Two of these carry the guide rods of an air cylinder, so 8,000 are needed a year. Each sits in an aluminium body, in a 24 H7 seat that runs 45.5 mm back from the front face to a shoulder with a 22 mm hole, and guides a chromed 20 f7 rod that slides 25.4 mm at up to 500 mm/s with no more than 0.08 mm of play. The rod brings 100 N sideways, acting up to 41.4 mm ahead of the front face, and its drag pulls forward, away from the shoulder; the place is greased, lightly dusty and between 5 and 60 °C.

Greased phosphor bronze suits a chromed rod under side load. I turn the bush from tube, 45 mm long, which uses all but 0.5 mm of the seat. A pocket 10 mm long and 21 mm across holds grease and leaves two bearing bands 27 mm apart. The front band takes 100 × 77.9 / 27 = 289 N, or 0.85 MPa over 17 mm of length.

Nothing but the fit resists the forward drag. The outside is therefore 24.035 to 24.056 mm, which is 0.014 to 0.056 mm tight in the seat. At 60 °C the aluminium grows 0.005 mm more than the bronze, so at least 0.009 mm remains.

Pressing squeezes the bore, so it is fine bored afterwards to 20.03 +0.01/0. That gives 0.05 to 0.08 mm of play. Chamfers of 0.5 mm at both ends let it go in either way round.

The part in build123d (millimetres):

```python
"""Guide bush. The same either way round."""

from build123d import *

LEAD = 0.5  # lead-in chamfers
BAR_UNDER = 0.03  # the rods are ground, hard chromed and polished bar, sold to f7
RUN_PLAY = 0.06  # guide rods in their bushes, 0.05 to 0.08: the plate turns 0.06 degrees at most
BUSH_OD = 24
BUSH_L = 45
BUSH_PRESS = 0.045  # on the diameter
POCKET_L, POCKET_DEPTH = 10, 0.5  # grease pocket
GUIDE_D = 20
GUIDE_BAR = GUIDE_D - BAR_UNDER
BUSH_BORE = GUIDE_BAR + RUN_PLAY  # fine bored after pressing, both in one setting
ON_BASE = (Align.CENTER, Align.CENTER, Align.MIN)


def rims(part, d, z):
    """The circular edges of diameter d about the z axis, at height z."""
    return [e for e in part.edges().filter_by(GeomType.CIRCLE)
            if abs(2 * e.radius - d) < 1e-4 and (e.arc_center - Vector(0, 0, z)).length < 1e-4]


outside = BUSH_OD + BUSH_PRESS
with BuildPart() as bush:
    Cylinder(outside / 2, BUSH_L, align=ON_BASE)
    Hole(BUSH_BORE / 2)
    chamfer([e for z in (0, BUSH_L) for e in rims(bush, outside, z) + rims(bush, BUSH_BORE, z)], LEAD)
    with Locations((0, 0, BUSH_L / 2)):
        Cylinder(GUIDE_D / 2 + POCKET_DEPTH, POCKET_L, mode=Mode.SUBTRACT)

result = bush.part
```
